Inside a robot's wrist, a cross shaft takes torque from a bevel wheel to a spur wheel. We build 300 wrists a year, one shaft each.

Positions along the shaft, from the outer face of its ball bearing:
- ball bearing, 20 bore, 0 to 12 mm
- bevel wheel, 20 bore with a 6 mm keyway, hub from 95 to 131 mm
- roller bearing, 20 bore, 159 to 173 mm
- spur wheel, module 2, 77 teeth, shift −0.3, face from 201 to 213 mm, 91 mm away; ratio 5.5

Loose sleeves and shims fill the gaps between the first three. The whole row must be clamped endways from the ball bearing's side, as shims set the bevel mesh. Peak torque is 65 Nm in both directions, at up to 470 rpm, in grease. From the roller bearing to 195 mm, keep within 30 mm diameter.

A ratio of 5.5 gives 14 teeth, and I cut them on the shaft itself: a separate pinion would leave little metal round a 20 mm bore. A shift of +0.3 avoids undercut. The teeth are 14 mm long, 1 mm more than the wheel at each end.

Bearings, sleeves and bevel wheel all slide on from the other end, over one ground 20 mm seat, 172 mm long. They stop at a 24 mm collar, which lies just under the tooth roots so that the hob runs out. The shaft ends 1 mm inside the ball bearing, so a washer and an M8 screw in its end clamp the row.

At peak the teeth push with 4.9 kN, 41 mm beyond the middle of the roller bearing. That bends the 20 mm section to about 260 MPa. 16MnCr5 has a tough core for this and takes a hard case for the teeth. The threaded end stays soft. A 16 mm keyseat, 3.5 mm deep, lies under the bevel hub.

The corner between the seat and the collar has a smooth radius of 0.5 mm, with the hard case carried over it. It lies 34 mm from the middle of the wheel's face, so the peak push bends the shaft there to about 210 MPa, reversed at every turn, and a sharp corner would start a crack. The radius raises the stress about 2.2 times, to 460 MPa, which the case bears, and it clears the roller bearing's chamfer.

The model, in CadQuery:

```python
"""Bevel shaft. z = 0 is its threaded end, 1 mm inside the ball bearing's outer face; z rises toward the teeth."""

import math
import cadquery as cq

LEAD_IN = 0.5
SNUG = 0.02
BACKLASH = 0.025
SEAT_CORNER = 0.5  # the smooth radius between the ground seat and the collar; the hard case runs over it

seat_r, seat_end = (20 + SNUG / 2) / 2, 172
collar_r, collar_end = 24 / 2, 172 + 27
module, count, shift = 2, 14, 0.3
length = collar_end + 14
tap, tap_pitch, tap_depth = 8, 1.25, 20


def polar(r, angle):
    return (r * math.cos(math.radians(angle)), r * math.sin(math.radians(angle)))


def flank(module, count, shift, play=BACKLASH):
    """(radius, half of the gap in degrees) at the root, and at three places up a 20 degree involute."""
    pressure, pitch = math.radians(20), module * count / 2
    base, root, tip = pitch * math.cos(pressure), pitch + module * (shift - 1.25), pitch + module * (shift + 1)
    start = math.hypot(base, max(pitch * math.sin(pressure) - module * (1 - shift) / math.sin(pressure), 0))
    half = (math.pi * module / 4 - shift * module * math.tan(pressure) + play / 2) / pitch - math.tan(pressure) + pressure
    curve = [(r, math.degrees(half + math.tan(math.acos(base / r)) - math.acos(base / r))) for r in (start, (start + tip) / 2, tip)]
    return [(root, curve[0][1] - math.degrees(0.18 * module / root)), *curve]


def toothed(module, count, shift, start, end):
    """A spur wheel with a gap on +x."""
    side, step = flank(module, count, shift), 360 / count
    wheel = cq.Workplane("XY", origin=(0, 0, start)).moveTo(*polar(*side[0]))
    for k in range(count):
        up = [polar(r, k * step + a) for r, a in side]
        down = [polar(r, (k + 1) * step - a) for r, a in side[::-1]]
        if k:
            wheel = wheel.lineTo(*up[0])
        wheel = (
            wheel.lineTo(*up[1])
            .threePointArc(up[2], up[3])
            .lineTo(*down[0])
            .threePointArc(down[1], down[2])
            .lineTo(*down[3])
        )
    return wheel.close().extrude(end - start)


shaft = (
    cq.Workplane("XZ")
    .moveTo(0, 0)
    .lineTo(seat_r - LEAD_IN, 0)
    .lineTo(seat_r, LEAD_IN)
    .lineTo(seat_r, seat_end - SEAT_CORNER)
    .tangentArcPoint((seat_r + SEAT_CORNER, seat_end), relative=False)  # where the seat meets the collar
    .lineTo(collar_r - LEAD_IN, seat_end)
    .lineTo(collar_r, seat_end + LEAD_IN)
    .lineTo(collar_r, collar_end)
    .lineTo(0, collar_end)
    .close()
    .revolve(360, (0, 0, 0), (0, 1, 0))
    .union(toothed(module, count, shift, collar_end, length))
)

slot = cq.Workplane("YZ", origin=(6.5, 0, 114)).slot2D(16, 6, 90).extrude(4)

result = (
    shaft.cut(slot)
    .faces("<Z")
    .workplane(origin=(0, 0, 0))
    .cboreHole(tap - tap_pitch, tap, tap_depth, depth=tap_depth + 2 * tap_pitch)
)
```
